- Covers the front of a robot's neck and the hinge of its tilting screen. It carries no load.
- Datum: the hinge axis, level and crosswise, at its middle.
- The screen's arm is 51 mm wide. Where it leaves the neck it sweeps from 54 degrees above the forward level to 15 below.
- A shroud on the screen turns round the hinge with an inner radius of 35.2 mm.
- The tray's wall, 2.2 mm thick, ends 130 mm below the axis; the cover joins it there.
- A flat bar stands 18 mm behind the axis, with a screw hole 60 mm below it.
- A hex key must reach set screws 21.5 mm to each side, from below and 22 degrees ahead.
- A rear cover takes over behind the axis, from 10 mm below it upward.
- Public rooms, in view; 100 a year.

This cover wraps round a hinge and has a lip and a boss inside. A mould that opens fore and aft would release those, but the two slanting holes for the hex key would need slides. At 100 a year I sinter it in nylon and paint it to match the tray.

Round the hinge it is a 3 mm shell with an outer radius of 34 mm, so the shroud passes with a gap of 1.2. The window for the arm is 54 mm wide, 1.5 mm more at each side. It runs from 58 degrees above the forward level to 18 below, which leaves 3 to 4 degrees beyond the sweep at each end.

At the bottom a lip 2.1 mm thick reaches 10 mm down behind the tray's wall and is bonded there. It lines up both surfaces, with 0.1 mm for glue at the seam. The lip goes straight down but the wall leans forward below the seam, so the gap opens to 0.5 mm at the middle of the lip's lower edge and 0.8 at its corners. The glue must therefore be a gap-filling two-part adhesive. Higher up, a 10 mm boss meets the bar and takes one thread-forming screw from behind. Two 5 mm holes let the hex key in to the set screws.

CAD program (build123d, mm):

```python
"""Neck front. The origin is on the floor at the robot's middle, and -y points ahead; the hinge axis lies at PIVOT, 80 behind the origin and 868 above it."""

import functools
import math
from build123d import *

def grid(us, vs):
    return [(u, v) for u in us for v in vs]


def both(u):
    return (-u, u)


def polar(r, turn, centre=(0, 0)):
    return (centre[0] + r * math.cos(math.radians(turn)), centre[1] + r * math.sin(math.radians(turn)))


def bolt_circle(r, count, start=0):
    return [polar(r, start + 360 * k / count) for k in range(count)]


PILOT = {2.9: 2.3, 3.5: 2.8}
WALL = 3
SLOT_Z = (181, 202)
SLOT_R = 173
BODY = [(SLOT_Z[1], SLOT_R, -SLOT_R, SLOT_R, 0, 2, 2), (222, 157, -157, 158, 0, 2, 2), (246, 135, -135, 137, 0, 2, 2),
        (272, 117, -116, 120, 0, 2.1, 2.1), (305, 103, -101, 109, 0, 2.1, 2.3), (355, 96, -92, 105, 0, 2.2, 2.4),
        (430, 97, -90, 107, 0, 2.3, 2.5), (550, 102, -93, 114, 0, 2.3, 2.5), (690, 105, -97, 120, 0, 2.3, 2.5),
        (750, 98, -92, 120, 12, 2.4, 2.7), (810, 85, -80, 120, 25, 2.4, 3.3), (910, 74, -60, 120, 45, 2.4, 4)]
TAPE = 0.1
RIM = [(-120, 695), (-40, 696), (20, 700), (58, 714), (77, 745), (80, 780), (74, 816)]  # the tray's rim, from the side
TRAY_FLOOR = 672
BOWL = [(TRAY_FLOOR, 97, -89.5, 89.5, 8, 2.4, 2.6), (700, 98.5, -90.5, 91, 8, 2.4, 2.8), (750, 97, -92, 93, 10, 2.4, 3.2),
        (790, 81, -80, 88, 18, 2.4, 4), (845, 66, -70, 48, 10, 2.4, 4)]  # the hollow of tray and neck
NECK_SEAM = 738  # tray and neck are two pieces
BOWL_WALL = 2.2
SPINE_Y = (-30, 55)
SPINE_TOP = 667
SPACER_L = 43
PIVOT = (0, 80, 868)
LEAN = 22
KNUCKLE_R = 34
NECK_Y = SPINE_Y[1] + SPACER_L
YOKE_X = (26, 34)
NECK_FACE_SCREW = [(0, 808)]
LUG_X = 21.5
NECK_WINDOW = (122, 198)
CUT, KEEP = Mode.SUBTRACT, Mode.INTERSECT


def level(z):
    """Sketch plane (x, y) that extrudes up."""
    return Plane.XY.offset(z)


def front(y):
    """Sketch plane (x, z) that extrudes forward."""
    return Plane.XZ.offset(-y)


def side(x):
    """Sketch plane (y, z) that extrudes to the right."""
    return Plane.YZ.offset(x)


def rounds(plane, spots, d, length, mode=Mode.ADD):
    """Round bosses on a sketch plane."""
    with BuildSketch(plane) as circles:
        with Locations(*spots):
            Circle(d / 2)
    extrude(circles.sketch, length, dir=plane.z_dir, mode=mode)


def holes(plane, spots, d, depth):
    rounds(plane, spots, d, depth, CUT)


def pads(plane, spots, size, length, r=0, mode=Mode.ADD):
    """Rectangular pads on a sketch plane, with corners of radius r."""
    with BuildSketch(plane) as shapes:
        with Locations(*spots):
            RectangleRounded(*size, r) if r else Rectangle(*size)
    extrude(shapes.sketch, length, dir=plane.z_dir, mode=mode)


def pockets(plane, spots, size, depth, r=0):
    pads(plane, spots, size, depth, r, CUT)


def prism(plane, corners, length, r=0, mode=Mode.ADD):
    with BuildSketch(plane) as outline:
        Polygon(*corners, align=None)
        if r:
            fillet(outline.vertices(), r)
    extrude(outline.sketch, length, dir=plane.z_dir, mode=mode)


def row_at(rows, z):
    """The row at height z, on smooth curves through the rows, and the rate at which each size changes there."""
    rates = [[(v - u) / (b[0] - a[0]) for u, v in zip(a, b)] for a, b in zip(rows, rows[1:])]
    slopes = [rates[0], *([2 * p * q / (p + q) if p * q > 0 else 0 for p, q in zip(a, b)] for a, b in zip(rates, rates[1:])), rates[-1]]
    k = max([0] + [i for i, r in enumerate(rows[:-1]) if r[0] <= z])
    h = rows[k + 1][0] - rows[k][0]
    t = (z - rows[k][0]) / h
    terms = list(zip(rows[k], rows[k + 1], slopes[k], slopes[k + 1]))
    return ([a + (b - a) * t * t * (3 - 2 * t) + h * t * (1 - t) * (p * (1 - t) - q * t) for a, b, p, q in terms],
            [(b - a) * 6 * t * (1 - t) / h + p * (1 - t) * (1 - 3 * t) + q * t * (3 * t - 2) for a, b, p, q in terms])


def girth(rows, z, inset=0, count=24):
    """Points round the section at height z, a wall of inset further in."""
    (_, half, y0, y1, mid, n0, n1), rate = row_at(rows, z)
    half, y0, y1 = (v - way * inset * math.hypot(1, s) for v, way, s in zip((half, y0, y1), (1, -1, 1), rate[1:4]))
    points = []
    for c, s in bolt_circle(1, count, 90):
        n, depth = (n1, y1 - mid) if s > 0 else (n0, mid - y0)
        reach = (abs(c) ** n + abs(s) ** n) ** (-1 / n)
        points.append((half * c * reach, mid + depth * s * reach, z))
    return points


def hoop(rows, z, inset):
    return Wire([Edge.make_spline([Vector(p) for p in girth(rows, z, inset)], periodic=True, parameters=list(range(25)))])


def lofted(rows, z0, z1, inset, steps):
    return Solid.make_loft([hoop(rows, z0 + (z1 - z0) * k / steps, inset) for k in range(steps + 1)])


@functools.cache
def skin(inset=0):
    past = 1 if inset > 0 else 0
    return lofted(BODY, BODY[0][0] - past, BODY[-1][0] + past, inset, 30)


@functools.cache
def bowl(wall=0):
    return lofted(BOWL, TRAY_FLOOR - wall, BOWL[-1][0] + wall, -wall, 24)


@functools.cache
def under_rim(inset=0):
    """All that lies under the tray's rim, behind the neck's face and inside the knuckle."""
    chin, brow, crown = (polar(KNUCKLE_R - inset, turn, PIVOT[1:]) for turn in (228, 135, 45))
    nape, tangents = polar(60, -45, crown), [Vector(1, 0), Vector(polar(1, 138))]
    rim = Edge.make_spline([Vector(p) for p in (*RIM, polar(KNUCKLE_R, 228, PIVOT[1:]))], tangents)
    points = [rim @ (k / 24) + (rim % (k / 24)).cross(Vector(0, 0, inset)) for k in range(24)]
    with BuildPart() as room:
        with BuildSketch(side(-130)):
            with BuildLine():
                Spline(*points, chin, tangents=tangents)
                ThreePointArc(chin, brow, crown)
                Polyline(crown, nape, (nape[0], 380), (RIM[0][0], 380), points[0])
            make_face()
        extrude(amount=260, dir=(1, 0, 0))
    return room.part


HEAD = Pos(PIVOT) * Rot(-LEAN, 0, 0)


def rear(y):
    """Sketch plane (-x, z) that extrudes backward."""
    return Plane((0, y, 0), x_dir=(-1, 0, 0), z_dir=(0, 1, 0))


MIDDLE = [(0, 0)]


@functools.cache
def tray_and_neck():
    """The white lining: the tray's floor and wall, its rim, the neck's face and the knuckle."""
    with BuildPart() as lining:
        pads(level(SPINE_TOP), MIDDLE, (230, 300), 300)
        add(under_rim(), mode=KEEP)
        add(under_rim(WALL) - bowl(BOWL_WALL), mode=CUT)
        add(skin(), mode=KEEP)
        add(bowl(), mode=CUT)
    return lining.part


window = [PIVOT[1:], *[polar(60, turn, PIVOT[1:]) for turn in NECK_WINDOW]]
with BuildPart() as boss:
    rounds(front(NECK_Y), NECK_FACE_SCREW, 10, 30)
    add(under_rim(1) - bowl(1), mode=KEEP)
with BuildPart() as lap:  # bonded behind the tray's wall
    for inner, height in ((BOWL_WALL + TAPE, -10), (BOWL_WALL - 1, 6)):
        extrude(Face(hoop(BOWL, NECK_SEAM, -2 * BOWL_WALL), [hoop(BOWL, NECK_SEAM, -inner)]), height, dir=(0, 0, 1))
    pads(level(NECK_SEAM - 20), [(0, 80)], (110, 60), 40, mode=KEEP)
with BuildPart() as neck:
    add(tray_and_neck())
    pockets(level(NECK_SEAM), MIDDLE, (300, 300), -300)
    add([lap.part, boss.part])
    holes(front(NECK_Y), NECK_FACE_SCREW, PILOT[3.5], 13)
    pockets(rear(PIVOT[1]), [(0, PIVOT[2] + 20)], (240, 60), 100)  # the nape belongs to the back cover
    prism(side(-YOKE_X[0] - 1), window, 2 * YOKE_X[0] + 2, mode=CUT)
    holes(Plane(HEAD), grid(both(LUG_X), [0]), 5, -60)  # for the key of the set screws

result = neck.part
```
